- Task: draws a drone's detachable tail tube against its boom and holds it there. It is turned by hand at every rigging.
- Datum: the aft face of the boom's socket; distances aft are positive.
- Socket: M34 × 1.5 outside thread from −22 to 0 mm. The boom's fairing ends at −26 mm.
- Tail: a flange of 32 mm diameter rests on the datum face and ends at +3 mm. Behind it runs a tube of 30 mm diameter. The collar stays on this tube when the joint is open.
- Load: 70 N sideways on the fin, about 330 mm behind the joint. A key and a spigot locate the two halves.
- Vibration from rotors and motor must not loosen it, and it may not need a tool.
- Outdoors, in rain.
- 240 a year, two to an aircraft.

Every working surface is round about one axis, so the collar is turned from 6061-T6 tube and anodised.

It is 40 mm in diameter and 46 mm long, room enough for a hand. Wet fingers would slip on a smooth outside, so it has a straight knurl of 1 mm pitch, 0.4 mm deep, from 3 to 40 mm behind its front face. The knurl is rolled before the tube is bored out, and leaves 2.3 mm of wall at the thinnest place. The thread is 20 mm long and engages the socket over 18 mm. A relief of 34.6 mm diameter follows, and then a shoulder that bears on the flange's rear face.

The side load gives 70 N × 0.33 m = 23 N m. If the flange tips about its edge, the collar holds 23 / 0.016 = 1.4 kN. On the 88 mm² shoulder that averages 16 MPa; the aluminium easily takes several times as much on the side that pulls hardest.

The bore of 30.2 mm slides on the tube. Near its aft end, a groove of 32.5 mm diameter holds a 1.5 mm O-ring, squeezed by 17%. Its friction resists loosening and needs no tool.

CAD program (FreeCAD, mm):

```python
"""Tail collar. z runs aft from its front face, which lies 24 mm ahead of the socket's aft face.
SOCKET_Y and COLLAR_Y are measured from the aircraft's nose."""

import FreeCAD as App
import Part
from FreeCAD import Vector

SLIP = 0.1
SOCKET_Y = 1600
SOCKET_L = 44
COUPLING_THREAD = (34, 1.5)
PLUG_FLANGE = (32, 3)
COLLAR_Y, COLLAR, COLLAR_THREAD = 1620, (40, 46), 20
TAIL_TUBE = (30, 27)
RING_GROOVE = (32.5, 2)
RING_Z = 41
KNURL, KNURL_Z = (126, 0.4), (3, 40)   # grooves, about 1 apart, and their depth; from z, to z
FLANGE_Y = SOCKET_Y + SOCKET_L + PLUG_FLANGE[1]


def turned(profile, *holes):
    """A ring or a shaft from its half section, as (radius, z)."""
    points = [Vector(r, 0, z) for r, z in profile]
    piece = Part.Face(Part.makePolygon(points + points[:1])).revolve(Vector(0, 0, 0), Vector(0, 0, 1), 360)
    for hole in holes:
        piece = piece.cut(hole)
    return piece


outer, length, thread, bore, seat = COLLAR[0] / 2, COLLAR[1], COUPLING_THREAD[0] / 2, TAIL_TUBE[0] / 2 + SLIP, FLANGE_Y - COLLAR_Y
groove, (z0, z1) = RING_GROOVE[0] / 2, (RING_Z + end * RING_GROOVE[1] / 2 for end in (-1, 1))

# the grooves that give wet fingers a grip
corners = [Vector(outer + x * KNURL[1], y * KNURL[1], KNURL_Z[0]) for x, y in ((1, 0), (0, 1), (-1, 0), (0, -1), (1, 0))]
notch = Part.Face(Part.makePolygon(corners)).extrude(Vector(0, 0, KNURL_Z[1] - KNURL_Z[0]))
knurl = Part.makeCompound([notch.rotated(Vector(0, 0, 0), Vector(0, 0, 1), (i + 0.5) * 360 / KNURL[0])
                           for i in range(KNURL[0])])

result = turned([(thread, 0), (outer - 1, 0), (outer, 1), (outer, length - 4), (outer - 2, length), (bore, length), (bore, z1), (groove, z1), (groove, z0), (bore, z0),
               (bore, seat), (thread + 0.3, seat), (thread + 0.3, COLLAR_THREAD), (thread, COLLAR_THREAD)], knurl)
Part.show(result)
```
